Each sliding door of a cabinet rolls on two acetal wheels, 24 mm across and 5 wide with 0.6 mm rounded edges, and this piece gives them a floor to run on and keeps them in line. It lies in a routed groove in the 15 mm MDF bottom board, which may be cut to half the board's thickness at most, is 1,026 mm long between the cabinet's sides and has 3 mm corner radii; a second groove runs 23 mm away, centre to centre. A wheel brings about 20 N down, and up to about 93 N sideways when someone drags the door outwards by its pull, which sits nearer the door's edge than the wheel does; the door has 5 mm of space above it and must lift out by hand. Wheels come no nearer than 90 mm to the sides, and 10,000 lengths are used a year.

Bare MDF would wear under the wheels and its paint would rub off, so the groove gets a liner: an extruded PVC channel, sawn to length and bedded in silicone.

The channel is 5.6 mm wide inside, which leaves a 5 mm wheel 0.3 mm on each side. It is 3 mm deep inside. That holds the wheel in line, yet the door comes free with 3 mm of lift out of the 5 mm available.

Floor and walls are all 1.2 mm, an even section that suits extrusion. Such a wall would bend under 93 N if it stood alone, but the groove's side backs it up. Outside, the channel is 8 mm wide and 4.2 high, so the board keeps 10.8 mm below it. The length is 1,020 mm: 3 mm short at each end, so the square ends clear the groove's rounded corners.

The model, in FreeCAD:

```python
"""Track."""

import FreeCAD as App
import Part
from FreeCAD import Vector

WIDTH = 1056
BOARD = 15
CORNER = 3  # of routed pockets
TRACK_W = 8
TRACK_WALL, TRACK_DEEP = 1.2, 3
OPENING = WIDTH - 2 * BOARD
TRACK_L, TRACK_H = OPENING - 2 * CORNER, TRACK_DEEP + TRACK_WALL
TRACK_SECTION = [Vector(-TRACK_L / 2, s * y, z) for s in (1, -1) for y, z in [
    (TRACK_W / 2, 0), (TRACK_W / 2, TRACK_H), (TRACK_W / 2 - TRACK_WALL, TRACK_H), (TRACK_W / 2 - TRACK_WALL, TRACK_WALL)][::s]]

section = Part.Face(Part.makePolygon(TRACK_SECTION + TRACK_SECTION[:1]))
result = section.extrude(Vector(TRACK_L, 0, 0))
Part.show(result)
```
